- Sits in each end of a linear axis's carriage. It presses a lifted cover strip back into its seat as the carriage moves, and closes the opening there.
- Datum: z = 0 bed, y across.
- Opening: 9 mm long; roof z 52.5; a guide block's side at y 2; opposite wall leaning from y -7.8 at the roof to -11.7 at z 45.5. M2.5 thread in the roof at y -3.5, mid-length.
- Body's top face: z 44, passing below.
- Strip: polyurethane, middle y -4.5, 11.4 wide, seated with its top at z 44. Edge beads 1.8 wide; between them a trough 0.6 deep with sides sloping over 1.2 mm. It snaps in when pressed nearly flush.
- 0.4 m/s, both directions, light grease.
- Moulds must open in a straight line.
- 3,000 a year; two per axis.

Pressing alone would let the strip wander sideways and miss its seat. The underside therefore copies the strip's top: a keel on each end wall runs in the trough and centres it, while the sole presses on the beads. The sole is at z 44.15, so it pushes the strip to within 0.15 mm of flush without rubbing on a seated one.

Both ends of the underside slope up from the keel over 1.2 mm to lead the strip in, since the carriage runs both ways. The shape is symmetrical along the travel, and one part fits either end.

The outside follows the opening with 0.2 mm to the leaning wall and the guide block. The shoe is hollow from below, with walls of about 1.8 mm that narrow at the sole, and a 2 mm roof. Only the leaning wall is thicker toward its foot, up to 2.8 mm just above the sole. The hollow also takes the head of the single M2.5 screw.

Acetal slides well on polyurethane. Hollow, screw hole and 1° draft all lie along the mould's opening line.

The model, in build123d:

```python
"""Strip shoe. Fills the tunnel in the carriage's end. Its keel centres the strip by the trough, and its sole presses the strip into its seat until it snaps in. Origin: the middle of its length."""

from math import radians, tan
from build123d import *

CLEARANCE = {1.4: 1.5, 2.5: 2.9, 3: 3.4, 4: 4.5}
DRILL_POINT = 140
MOUTH = 0.3  # chamfer on small holes
WIDTH = 69
AXIS_Y = -4.5
RAIL_Y = 17
PROFILE_H = 44
BLOCK_W = 30
UNDER_Z = 45.5
DATUM_Y = RAIL_Y - BLOCK_W / 2
TUNNEL_TOP, TUNNEL_Y_TOP, TUNNEL_Y_FOOT = 52.5, -7.8, -11.7
STRIP_W, STRIP_BEAD, STRIP_TROUGH = 11.4, 1.8, 0.6
SHOE_L, SHOE_WALL, SHOE_ROOF, SHOE_GAP, SOLE_GAP, SHOE_NOSE = 9, 1.8, 2, 0.2, 0.15, 1.2
SHOE_SCREW_Y = -3.5
DRAFT, MOULD_R = 1, 0.5


def round_corners(sketch, corners):
    """Rounds each corner that is given as (u, v, radius)."""
    for u, v, *radius in corners:
        if radius:
            fillet(sketch.vertices().sort_by_distance((u, v, 0))[0], radius[0])


def outline(corners):
    """A closed sketch through corners (u, v) or (u, v, radius)."""
    with BuildSketch() as sketch:
        with BuildLine():
            Polyline([corner[:2] for corner in corners], close=True)
        make_face()
        round_corners(sketch, corners)
    return sketch.sketch


def both_sides(half):
    """Corners (u, v) on one side of u = 0, followed by their mirror image."""
    return half + [(-u, v) for u, v in reversed(half)]


def turned(corners, axis=Axis.Z):
    """A round solid from its half section: corners are (diameter, place along the axis), with or without a radius."""
    plane = Plane.XZ if axis == Axis.Z else Plane(origin=(0, 0, 0), x_dir=(0, 1, 0), z_dir=(0, 0, -1))
    with BuildPart() as part:
        with BuildSketch(plane):
            add(outline([(d / 2, *rest) for d, *rest in corners]))
        revolve(axis=axis)
    return part.part


def point_length(d):
    return d / 2 / tan(radians(DRILL_POINT / 2))


def hole(*steps, mouth=MOUTH, flat=False):
    """What drills and cutters take away below z = 0: steps of (diameter, depth), widest first."""
    corners, top = [(0, 0), (steps[0][0] + 2 * mouth, 0)][: 2 if mouth else 1], mouth
    for d, depth in steps:
        corners += [(d, -top), (d, -depth)]
        top = depth
    return turned([*corners, (0, -top - (0 if flat else point_length(steps[-1][0])))])


def strip_top(z):
    """Corners of half the strip's top, from its edge into its trough, with the bead at height z."""
    edge = STRIP_W / 2
    return [(edge, z), (edge - STRIP_BEAD, z), (edge - STRIP_BEAD - 2 * STRIP_TROUGH, z - STRIP_TROUGH)]


SOLE_Z, SHOE_SIDE = PROFILE_H + SOLE_GAP, DATUM_Y - SHOE_GAP
KEEL_Z, SHOE_WIDEST = SOLE_Z - STRIP_TROUGH, PROFILE_H + 1
TUNNEL_LEAN = (TUNNEL_Y_TOP - TUNNEL_Y_FOOT) / (TUNNEL_TOP - UNDER_Z)


def shoe_front(z):
    """The y of the shoe's leaning face at height z."""
    return TUNNEL_Y_FOOT + SHOE_GAP + TUNNEL_LEAN * (z - UNDER_Z)


def shoe_core():
    roof = TUNNEL_TOP - SHOE_ROOF
    with BuildPart() as core:
        for z, front in ((KEEL_Z, AXIS_Y - (STRIP_W - STRIP_BEAD) / 2), (roof, shoe_front(roof) + SHOE_WALL + SHOE_GAP)):
            wall = SHOE_WALL + (z - KEEL_Z) * tan(radians(DRAFT))
            with BuildSketch(Plane.XY.offset(z)):
                with Locations((0, front)):
                    RectangleRounded(SHOE_L - 2 * wall, SHOE_SIDE - wall - front, MOULD_R, align=(Align.CENTER, Align.MIN))
        loft()
    return core.part


taper = (TUNNEL_TOP - SHOE_WIDEST) * tan(radians(DRAFT))
sole = [(AXIS_Y - y, z) for y, z in both_sides(strip_top(SOLE_Z))]
with BuildPart() as shoe:
    with BuildSketch(Plane.YZ):
        add(outline([*sole, (SHOE_SIDE, SHOE_WIDEST), (SHOE_SIDE - taper, TUNNEL_TOP), (shoe_front(TUNNEL_TOP), TUNNEL_TOP), (shoe_front(SHOE_WIDEST), SHOE_WIDEST)]))
    extrude(amount=SHOE_L, both=True)
    with BuildSketch(Plane.XZ):
        add(outline(both_sides([(SHOE_L / 2 - SHOE_NOSE, KEEL_Z), (SHOE_L / 2, SHOE_WIDEST), (SHOE_L / 2 - taper, TUNNEL_TOP)])))
    extrude(amount=WIDTH, both=True, mode=Mode.INTERSECT)
    add(shoe_core(), mode=Mode.SUBTRACT)
    with Locations((0, SHOE_SCREW_Y, TUNNEL_TOP)):
        add(hole((CLEARANCE[2.5], SHOE_ROOF), mouth=0, flat=True), mode=Mode.SUBTRACT)

result = shoe.part
```
